- **Function:** first gear on the motor of a small amphibious boat.
- **Datum:** the motor's face, distances along its shaft.
- **Motor shaft:** 5 mm, 20 long, with a flat 2 mm from the axis between 5 and 20.
- **Mating gear:** acetal, 59 teeth, module 0.8, 20° pressure angle, face from 15.4 to 20.4; centre distance 30.4 mm.
- **Neighbours:** two screw heads on the motor plate, 9.6 mm from the axis at their nearest, standing up to 5.1; a clutch plate that comes within 13.9 mm of the axis.
- **Duty:** 11,100 rpm; 0.17 N m at the current limit, 0.21 N m when the clutch slips.
- **Surroundings:** sealed case, no grease.
- **Needed:** 10 a year, removable from the shaft.

Centre distance and mating gear fix the tooth count: 2 × 30.4 / 0.8 − 59 = 17. The tooth force is 0.21 / 0.0068 = 31 N. Over the 5 mm in mesh that bends a tooth at about 31 / (5 × 0.8 × 0.3) = 26 MPa, which brass carries easily. Brass also runs dry against acetal, does not rust, and turns and hobs quickly.

The teeth are 8 mm wide, from 12.9 to 20.9, so they cover the gear with room for end float.

A 6 mm hub on the motor side takes an M3 set screw onto the shaft's flat. The hub is 11.5 mm across, just under the 11.6 mm root circle, so the hob runs out over it without cutting it. It ends 6.9 mm from the motor's face, clear of the screw heads. The bore is reamed to 5 mm, because at this speed a loose fit would shake.

The part in CadQuery (millimetres):

```python
"""Pinion. z = 0 is the free end of the teeth, 20.9 from the motor's face, and z runs towards the motor."""

from math import acos, cos, pi, radians, sin, tan
import cadquery as cq

MODULE, PRESSURE_ANGLE, BACKLASH = 0.8, 20, 0.08
PINION_TEETH = 17
PINION_FACE = 8
PINION_HUB = 6
PINION_HUB_D = 11.5
MOTOR_SHAFT = 5


def gear_outline(teeth):
    """Involute teeth, the first one centred on +x."""
    pitch, alpha = MODULE * teeth / 2, radians(PRESSURE_ANGLE)
    base, root, tip = pitch * cos(alpha), pitch - 1.25 * MODULE, pitch + MODULE
    radii = [base + (tip - base) * k / 4 for k in range(5)]

    def half_angle(r):
        roll = acos(min(base / r, 1))
        return (pi * MODULE / 2 - BACKLASH) / (2 * pitch) + tan(alpha) - alpha - tan(roll) + roll

    def polar(r, a):
        return r * cos(a), r * sin(a)

    step = 2 * pi / teeth
    sketch = cq.Workplane("XY").moveTo(*polar(root, -half_angle(base)))
    for k in range(teeth):
        a = k * step
        rising = [polar(r, a - half_angle(r)) for r in radii]
        falling = [polar(r, a + half_angle(r)) for r in reversed(radii)]
        sketch = (
            sketch.lineTo(*rising[0])
            .spline(rising[1:], includeCurrent=True)
            .threePointArc(polar(tip, a), falling[0])
            .spline(falling[1:], includeCurrent=True)
            .lineTo(*polar(root, a + half_angle(base)))
            .threePointArc(polar(root, a + step / 2), polar(root, a + step - half_angle(base)))
        )
    return sketch.close()


def tip_radius(teeth):
    return MODULE * (teeth + 2) / 2


def stepped(steps, start=0, bore=0, edge=0.3):
    """Half section of a shaft from (diameter, end) steps, chamfered at both ends."""
    points, z = [], start
    for d, end in steps:
        points += [(d / 2, z), (d / 2, end)]
        z = end
    (r0, z0), (r1, z1) = points[0], points[-1]
    return [(bore / 2, z0), (r0 - edge, z0), (r0, z0 + edge), *points[1:-1], (r1, z1 - edge), (r1 - edge, z1), (bore / 2, z1)]


PINION = stepped([(2 * tip_radius(PINION_TEETH), PINION_FACE), (PINION_HUB_D, PINION_FACE + PINION_HUB)], bore=MOTOR_SHAFT)

gaps = (
    cq.Workplane("XY")
    .circle(tip_radius(PINION_TEETH) + 1)
    .extrude(PINION_FACE)
    .cut(gear_outline(PINION_TEETH).extrude(PINION_FACE))
)

screw_hole = (
    cq.Workplane("YZ", origin=(0, 0, PINION_FACE + PINION_HUB / 2))
    .circle(3 / 2)  # M3
    .extrude(PINION_HUB_D)
)

result = (
    cq.Workplane("XZ")
    .polyline(PINION)
    .close()
    .revolve(360, (0, 0, 0), (0, 1, 0))
    .cut(gaps)
    .cut(screw_hole)
)
```
